This foot joins a robot arm to its column, 100 a year. The datum is the middle of the column's head; x points to the rear.

**Below:** the head is 220 mm square. It has eight M12 threads on a 220 mm circle, 9° to each side of the diagonals, and two 10 mm pins, 12 mm proud, on a 240 mm circle at 135° and 315°.

**Above:** the base joint's face is at 103 mm. Its spigot is 160 mm across and 26 mm long, with twelve M8 radial threads at half depth, the first 15° from the rear, and a 6 mm pin at 71 mm radius, toward the rear.

**Sides:** an M20 cable gland enters from the rear at 41 mm height. A cable box bolts to the rear edge by four M5 screws at 19 mm height, 36 and 80 mm to each side of the middle. A conduit clamp with a 5 mm flange sits on the -y edge, held by two M5 screws at 12.5 mm height, at x = -80 and -40 mm. Its flange and screws must stay within the column's outline; its eye stands out above.

The arm brings up to 1,530 N m of bending and 1,530 N m of twist, the peaks of the shoulder's and the base's drives. Cables hang through the middle.

A square flange, a round neck and a hollow core in one piece suit a sand casting in A356. At 100 a year a pattern is enough.

The flange is 218 mm square and 25 mm thick, just inside the column's outline. The worst M12 bolt takes about 3.5 kN from the bending. The neck is 184 mm across. Round the 160 mm socket its wall is 12 mm, and bending gives some 6 MPa, nominally under 10 at the screw holes.

Below the socket the bore narrows to 128 mm. This ledge carries the spigot's pin, then the bore widens to 156 mm for the cables.

One 10 mm pin enters a reamed hole and the other a slot that points at it. The slot absorbs the scatter in pin distance but still fixes the angle. Both are cut in the set-up that mills the underside.

The -y edge is cut back by 4 mm where the clamp sits, so its flange ends flush with the column.

The model, in CadQuery:

```python
"""Arm foot."""

import math
import cadquery as cq

GLAND_M = 20
COLUMN = 220
ARM_Z = 1297
SHOULDER_Z = 1510
ARM_FOOT, ARM_FOOT_T, ARM_FOOT_CORNER, ARM_FOOT_PCD = COLUMN - 2, 25, 20, 220
ARM_FOOT_DOWELS = (240, (135, 315))  # circle and angles
ARM_DOWEL, ARM_DOWEL_DEPTH = (10, 24), 14  # the pin, and its seat in the foot
ARM_FOOT_BOLTS = [a + b for a in range(0, 360, 90) for b in (36, 54)]
SPIGOT, SPIGOT_L = 160, 26
RADIAL_M, RADIAL_N = 8, 12
DOWEL, DOWEL_R = 6, 71
CLOSE_FIT = 0.02
DOWEL_SLOT = 2  # the second dowel sits in a slot that is this much longer than wide
SHOULDER_R, BRANCH_Z = 92, 110
FOOT_CLAMP_X = (-115, -20)
FOOT_CLAMP_SCREWS = (-80, -40)
CONDUIT_Z = 1338
FOOT_CLAMP_T, FOOT_NOTCH_R = 5, 10  # its flange is let into the foot, flush with the column
FOOT_NOTCH_Y = FOOT_CLAMP_T - COLUMN / 2
BOX_FIX_Y = (-80, -36, 36, 80)
BOX_FIX_Z = 1316
FOOT_SIDE_Z = ARM_Z + ARM_FOOT_T / 2
PITCH = {5: 0.8}
CLEAR = {8: 9, 12: 13.5}
SUNK = 0.6  # countersunk heads lie this far under a round face
FOOT_H = SHOULDER_Z - BRANCH_Z - ARM_Z


def polar(r, angle):
    return r * math.cos(math.radians(angle)), r * math.sin(math.radians(angle))


def tap(body, plane, points, m, depth):
    """A blind thread, with the tap drill three pitches deeper."""
    body = body.copyWorkplane(plane).pushPoints(points).hole(m, depth)
    return body.copyWorkplane(plane).pushPoints(points).hole(m - PITCH[m], depth + 3 * PITCH[m])


def radial_screw():
    """Clearance hole and countersink of a radial screw, along x."""
    r, clear, head = SHOULDER_R - SUNK + 1, CLEAR[RADIAL_M] / 2, 1.12 * RADIAL_M + 1
    end = r - (SHOULDER_R - SPIGOT / 2 + 2)
    return (
        cq.Workplane("XZ", origin=(0, 0, FOOT_H - SPIGOT_L / 2))
        .polyline([(end, 0), (end, clear), (r - head + clear, clear), (r, head), (r, 0)])
        .close()
        .revolve(360, (0, 0), (1, 0))
    )


# flange and neck
foot = (
    cq.Workplane("XY")
    .rect(ARM_FOOT, ARM_FOOT)
    .extrude(ARM_FOOT_T)
    .edges("|Z")
    .chamfer(ARM_FOOT_CORNER)
    .union(cq.Workplane("XY").circle(SHOULDER_R).extrude(FOOT_H))
)

# bore, and the seat for the drive's spigot with its lead-in
bore = SPIGOT / 2
foot = foot.cut(
    cq.Workplane("XZ")
    .polyline([
        (0, 0),
        (bore - 2, 0),
        (bore - 2, FOOT_H - 50),
        (DOWEL_R - 7, FOOT_H - 36),
        (DOWEL_R - 7, FOOT_H - SPIGOT_L),
        (bore, FOOT_H - SPIGOT_L),
        (bore, FOOT_H - 0.5),
        (bore + 0.5, FOOT_H),
        (0, FOOT_H),
    ])
    .close()
    .revolve(360, (0, 0), (0, 1))
)

# dowel hole and radial screws of the socket
foot = foot.cut(
    cq.Workplane("XY", origin=(DOWEL_R, 0, FOOT_H - SPIGOT_L)).circle(DOWEL / 2).extrude(-(DOWEL + 1))
)
screw = radial_screw()
for k in range(RADIAL_N):
    foot = foot.cut(screw.rotate((0, 0, 0), (0, 0, 1), (k + 0.5) * 360 / RADIAL_N))

# bolts to the column
foot = (
    foot.copyWorkplane(cq.Workplane("XY", origin=(0, 0, ARM_FOOT_T)))
    .pushPoints([polar(ARM_FOOT_PCD / 2, a) for a in ARM_FOOT_BOLTS])
    .hole(CLEAR[12], ARM_FOOT_T)
)

# a reamed hole for the first dowel, and for the second a slot that points at it:
# the hole places the piece, the slot's flanks clock it
first, second = [polar(ARM_FOOT_DOWELS[0] / 2, a) for a in ARM_FOOT_DOWELS[1]]
slot_w = ARM_DOWEL[0] + CLOSE_FIT
foot = foot.cut(
    cq.Workplane("XY").pushPoints([first]).circle(ARM_DOWEL[0] / 2).extrude(ARM_DOWEL_DEPTH)
).cut(
    cq.Workplane("XY")
    .pushPoints([second])
    .slot2D(DOWEL_SLOT + slot_w, slot_w, ARM_FOOT_DOWELS[1][0])
    .extrude(ARM_DOWEL_DEPTH)
)

# tapped for the gland of the arm's cable
foot = foot.cut(
    cq.Workplane("YZ", origin=(SHOULDER_R, 0, CONDUIT_Z - ARM_Z)).circle(GLAND_M / 2).extrude(-20)
)

# notch for the conduit clamp
foot = foot.cut(
    cq.Workplane("XY")
    .center(FOOT_CLAMP_X[1] + FOOT_NOTCH_R - ARM_FOOT / 2, FOOT_NOTCH_Y - 2 * FOOT_NOTCH_R)
    .rect(ARM_FOOT, 4 * FOOT_NOTCH_R)
    .extrude(ARM_FOOT_T)
    .edges("|Z")
    .fillet(FOOT_NOTCH_R)
)

# screws in the edge of the foot: the conduit clamp's, and the cable box's
clamp_face = cq.Workplane("XZ", origin=(0, FOOT_NOTCH_Y, FOOT_SIDE_Z - ARM_Z))
box_face = cq.Workplane("YZ", origin=(ARM_FOOT / 2, 0, BOX_FIX_Z - ARM_Z))
foot = tap(foot, clamp_face, [(x, 0) for x in FOOT_CLAMP_SCREWS], 5, 13)
foot = tap(foot, box_face, [(y, 0) for y in BOX_FIX_Y], 5, 10)

result = foot
```
